Four M6 screws tie a tow tractor's body to its frame, each standing in the middle of a 30 mm hole in the body's 6 mm ledge. This part closes one such hole from below, takes the screw's clamping force and rests on the frame rail, whose top is 15 mm wide, 50 mm long and 6 mm under the ledge. The washer is 22 mm across with a 6.6 mm bore and has to lie inside the 30 mm hole. The body may sit 3.5 mm out of place in any direction. An opening in the ledge starts 22.5 mm from the screw on the inboard side and must stay clear. A person on the deck can put 1000 N on one pad. 400 a year.

The gap between ledge and rail is 6 mm, so the pad is simply 6 mm S235 plate, laser cut and welded under the ledge. Small gaps left by welding are shimmed at assembly.

Its hole is 13 mm, which gives the M6 screw the 3.5 mm of float that the body needs. At full offset the washer still covers the hole, since 6.5 + 3.8 = 10.3 mm against its 11 mm radius. It also stays inside the ledge's 30 mm hole: 11 + 3.8 = 14.8 mm against 15.

Across the rail the pad is 42 mm wide. That overlaps the ledge by 6 mm each side for the weld and stops 1.5 mm short of the opening. Along the rail it is 50 mm, the full length of the rail's top. The 1000 N passes straight down in compression.

The model, in FreeCAD:

```python
"""Ledge pad."""

import FreeCAD as App
import Part
from FreeCAD import Vector

LEDGE_T = 6
LEDGE_PAD = (42, 50)
FLOAT = {6: 13, 8: 16, 12: 19, 16: 24}  # holes between weldments: 3.5 to 4 of float each way


def drill(shape, places, d, reach):
    """Plain holes that run `reach` to both sides of each place."""
    for place in places:
        shape = shape.cut(Part.makeCylinder(d / 2, 2 * reach, place - Vector(0, 0, reach)))
    return shape


def pad(size, low, high, radius):
    length, width = size
    box = Part.makeBox(length, width, high - low, Vector(-length / 2, -width / 2, low))
    corners = [
        e for e in box.Edges
        if e.BoundBox.XLength < 1e-3 and e.BoundBox.YLength < 1e-3
    ]
    return box.makeFillet(radius, corners)


plate = pad(LEDGE_PAD, -LEDGE_T, 0, 4)
plate = drill(plate, [Vector(0, 0, 0)], FLOAT[6], LEDGE_T)

result = plate
Part.show(result)
```
